Please design the steel body of a load cell for a 600 kg hanging scale. Its centre is the datum, with the load axis vertical.

- An M12 × 1.75 stud enters from above and an equal screw from below. Lock nuts seat on end faces 76.2 mm apart; the threads end 25 mm from the centre.
- Four foil gauges, 6 × 3.5 mm, go on two opposite faces, two on each, with a 2.5 × 10 terminal and small resistors beside them.
- An M8 × 1.25 cable gland with 8 mm of thread enters the left side at mid-height. Wires must reach both gauge faces.
- Room: 60 mm wide, 40 deep.

At 5,886 N the bridge should give at least 1.5 mV/V with gauge factor 2.1, wherever the pull lies. No set at 7,360 N, no parting at 19,620 N. Damp air. 1,500 a year.

Shear in a beam hardly depends on where the pull lies, so the body is an S: a 50.8 × 76.2 × 25.4 mm block with two 12 mm slots cut from opposite sides. They leave 13 mm arms, each threaded right through for M12, and a middle beam 26.2 mm high.

A 22 mm pocket from each face leaves a 1.5 mm web with room for gauges and terminal. The web carries 5,886 / (1.5 × 26.2) = 150 MPa, which strains the gauges by about 0.00095 and gives 2 mV/V.

The columns beside the slots are 12.4 mm thick and see 5,886 × 19.2 / 651 + 19 = 193 MPa. That calls for 42CrMo4, hardened after threading and nickel-plated against damp. Round slot ends suit the cutter.

Behind the gland thread, a 4 mm hole runs in the plane of the web. Being wider than the web, it opens into both pockets.

CAD program (CadQuery, mm):

```python
"""Cell body."""

import cadquery as cq

STUD_D = 12
CELL_W, CELL_H, CELL_T = 50.8, 76.2, 25.4
CELL_ARM, CELL_SLOT, CELL_SLOT_PAST = 13, 12, 7
POCKET_D, WEB_T = 22, 1.5
GLAND_D = 8
GLAND_CORE = 6.8
GLAND_TAP = 10
GLAND_DRILL = 12
WIRE_HOLE = 4
WIRE_HOLE_L = 15.5

slot_x = CELL_W / 2 - CELL_SLOT_PAST
slot_y = CELL_H / 2 - CELL_ARM - CELL_SLOT / 2
slots = (
    cq.Workplane("XY")
    .pushPoints([(-slot_x, -slot_y), (slot_x, slot_y)])
    .slot2D(CELL_W + CELL_SLOT, CELL_SLOT)
    .extrude(CELL_T, both=True)
)
cell = cq.Workplane("XY").box(CELL_W, CELL_H, CELL_T).cut(slots)

for side in (">Z", "<Z"):
    cell = cell.faces(side).workplane(origin=(0, 0, 0)).hole(POCKET_D, (CELL_T - WEB_T) / 2)
for side in (">Y", "<Y"):
    cell = cell.faces(side).workplane(origin=(0, 0, 0)).hole(STUD_D, CELL_ARM)

# the cable's way into both pockets
gland = cq.Workplane("YZ", origin=(-CELL_W / 2, 0, 0)).circle(GLAND_D / 2).extrude(GLAND_TAP)
cell = cell.cut(gland)
for d, depth in ((GLAND_CORE, GLAND_DRILL), (WIRE_HOLE, WIRE_HOLE_L)):
    drill = (
        cq.Workplane("XY", origin=(-CELL_W / 2, 0, 0))
        .polyline([(0, 0), (0, d / 2), (depth, d / 2), (depth + 0.3 * d, 0)])  # drill point
        .close()
        .revolve(360, (0, 0, 0), (1, 0, 0))
    )
    cell = cell.cut(drill)

result = cell
```
